This wall closes the front of a bead mill's welded base and carries its door and small equipment. x runs from the base's left end, z up from the floor; mm.

- Spans x 0 to 1,480, z 90 to 920; joins end walls, floor and deck.
- Door, 573 x 610, centred at (953.5, 493), closes on the face and laps its opening by 15 or more.
- Hinges: M5 screws from inside, x 1249, z 304, 348, 664, 708.
- Five M20 x 1.5 glands: z 841, x from 994 at 46.5 pitch.
- M16 lifting eye: (1315, 845), 7.5 kN.
- Control post: M6, x 1071 and 1149, z 872, 890.5, 909.
- Pump shelf: M8, x 178 and 298, z 122.
- Air unit: M6 from inside, x 160 and 200, z 595.
- Solenoid valve, z 572: M5 from inside, x 1369 and 1387; 11 mm ports, x 1346 and 1410.
- Terminal block: M4 from outside, x 1372 and 1390, z 755.
- 14 mm cable bushes: (295, 280), (295, 320), (1328, 590).
- 60 a year.

One flat plate can do all of this, so I cut it by laser from 8 mm S235, which welds to the rest of the base. The thickness also gives the glands, post and shelf enough metal for threads, so nobody has to hold nuts inside. The M8 shelf bolts get a full diameter of thread.

The door's opening is 539 x 576 mm, which leaves a 17 mm lap all round. Its corners have a 10 mm radius.

Units that have their own threads, such as the air unit and the solenoid valve, get clearance holes and are screwed from inside. The lifting eye gets a 17 mm hole for a nut behind the wall, because 8 mm of thread is short for M16.

The laser cuts the outline and the big opening. Small holes and threads follow after the base is welded, so that weld shrinkage can't shift them. Threads are masked for painting.

The part in CadQuery (millimetres):

```python
"""Base front."""

import cadquery as cq


def grid(xs, zs):
    return [(x, z) for x in xs for z in zs]


def both(size, middle=0):
    return middle - size, middle + size


BASE_L, BASE_W, BASE_Z, DECK_Z = 1480, 700, 90, 920
FRONT = -BASE_W / 2
WALL = 8
SIDE_EYES = [(1315, 845)]
GLAND_D, GLANDS = 20, grid([994 + 46.5 * k for k in range(5)], [841])
JUNCTION, JUNCTION_SCREWS = (1381, 755), grid(both(9), [0])
DOOR_X = 953.5
DOOR_Z = 493
DOOR_L = 573
DOOR_H = 610
DOOR_LAP = 17
HINGE_R = 8
HINGE_ZS = both(180, 506)
HINGE_X = DOOR_X + DOOR_L / 2 + HINGE_R + 1
HINGE_SCREWS = [(HINGE_X, z) for middle in HINGE_ZS for z in both(22, middle)]
PUMP = (238, 160)
SHELF_BOLTS = grid(both(60), [-38])
AIR_SET, AIR_SCREWS = (180, 595), grid(both(20), [0])
FRONT_BUSHES = [(295, 280), (295, 320), (1328, 590)]  # two behind the pump
SOLENOID, SOLENOID_SCREWS, SOLENOID_PORTS = (1378, 572), grid(both(9), [0]), grid(both(32), [0])
BOX_X = 1110
ARM_Z = 863
ARM_SCREWS = grid(both(39), (9, 27.5, 46))


def moved(points, by):
    return [(x + by[0], z + by[1]) for x, z in points]


def wall_plane():
    return cq.Workplane("XZ", origin=(0, FRONT + WALL, 0))


part = wall_plane().center(BASE_L / 2, (BASE_Z + DECK_Z) / 2).rect(BASE_L, DECK_Z - BASE_Z).extrude(WALL)

opening = (
    wall_plane()
    .center(DOOR_X, DOOR_Z)
    .rect(DOOR_L - 2 * DOOR_LAP, DOOR_H - 2 * DOOR_LAP)
    .extrude(WALL)
    .edges("|Y")
    .fillet(10)
)
part = part.cut(opening)

for d, points in (
    (GLAND_D, GLANDS),
    (17, SIDE_EYES),
    (6, moved(ARM_SCREWS, (BOX_X, ARM_Z))),
    (8, moved(SHELF_BOLTS, PUMP)),
    (6.6, moved(AIR_SCREWS, AIR_SET)),
    (14, FRONT_BUSHES),
    (13, moved(SOLENOID_PORTS, SOLENOID)),
    (5.5, moved(SOLENOID_SCREWS, SOLENOID) + HINGE_SCREWS),
    (4.5, moved(JUNCTION_SCREWS, JUNCTION)),
):
    part = part.cut(wall_plane().pushPoints(points).circle(d / 2).extrude(WALL))

result = part
```
